A toy robot swings its arms from one geared axle across the chest. At each end of that axle a part must turn rotation into a swing of 20 degrees either way at the shoulder.

Distances are from the toy's middle plane, outward along the axle:
- The axle is 3 mm steel, knurled at its end, and stops at 21.6 mm.
- The gear unit's face is at 19.1 mm on one side; the other side has more room.
- The driven lever, in acetal, lies from 22.7 to 24.9 mm. It turns on a pivot 6.93 mm from the axle's centre and has a straight slot 2.8 mm wide, pointing at that pivot.

A held arm slips on its lever at about 0.07 N m. Motion is about two swings a second, greased, indoors. Quantity: 200,000 a year, two per toy.

The swing sets the throw: 6.93 × sin 20° = 2.4 mm. A pin at that radius runs in the lever's slot. Acetal slides well on the acetal lever when greased, and one moulding gives disc and pin together.

The pin is 2.6 mm across, with 0.1 mm of play a side in the slot. It comes within 6.93 − 2.4 = 4.5 mm of the lever's pivot, so a held arm loads it with 0.07 / 0.0045 = 16 N. The force acts 1.25 mm from the disc, so the root sees 16 × 1.25 / 1.73 = 12 MPa, which is low for acetal.

With so short a throw the pin overlaps the axle's end. The bore is therefore blind: 2.92 mm across for a press fit on the knurl, 2.1 mm deep, with 0.8 mm of disc left to carry the pin. The disc is 8.4 mm across and 2.9 mm thick. It starts 0.4 mm from the gear unit and ends 0.3 mm from the lever.

CAD program (CadQuery, mm):

```python
"""Crank, drawn along z: its face toward the gear unit is at z = 0, 19.5 mm from the toy's middle plane, and its pin points outward."""

import math
import cadquery as cq

PRESS = 0.08
MODULE = 0.5
PINION_TEETH = 10
WHEEL_TEETH = 30
CENTRES = MODULE * (PINION_TEETH + WHEEL_TEETH) / 2
AXLE_DROP = 1.7
AXLE_D = 3
SHAFTS = [(0, 0), (CENTRES, 0), (2 * CENTRES, 0), (3 * CENTRES, 0), (3 * CENTRES + math.sqrt(CENTRES**2 - AXLE_DROP**2), -AXLE_DROP)]
AXLE = SHAFTS[-1]
ARM_AXLE_X = (-21.6, 21.6)
CRANK_X, CRANK_T, CRANK_PIN_D, CRANK_PIN_L = 19.5, 3.1, 2.6, 2.2
SHOULDER_Z = 70
ARM_UNIT = (4, 26.2)  # the arm motor's place in the toy: behind the shoulders' axis, and above the hips
ARM_SWING = 20
CRANK_OFFSET = (ARM_UNIT[0] - AXLE[1], ARM_UNIT[1] + AXLE[0] - SHOULDER_Z)
CRANK_REACH = math.hypot(*CRANK_OFFSET)
CRANK_R = round(CRANK_REACH * math.sin(math.radians(ARM_SWING)), 1)

crank = (
    cq.Workplane("XY")
    .circle(CRANK_R + CRANK_PIN_D / 2 + 0.5)
    .extrude(CRANK_T - 0.2)
    .faces(">Z")
    .workplane(origin=(0, 0, 0))
    .moveTo(CRANK_R, 0)
    .circle(CRANK_PIN_D / 2)
    .extrude(CRANK_PIN_L)
    .faces(">Z")
    .edges()
    .chamfer(0.3)
)
bore = cq.Workplane("XY").circle((AXLE_D - PRESS) / 2).extrude(ARM_AXLE_X[1] - CRANK_X)

result = crank.cut(bore)
```
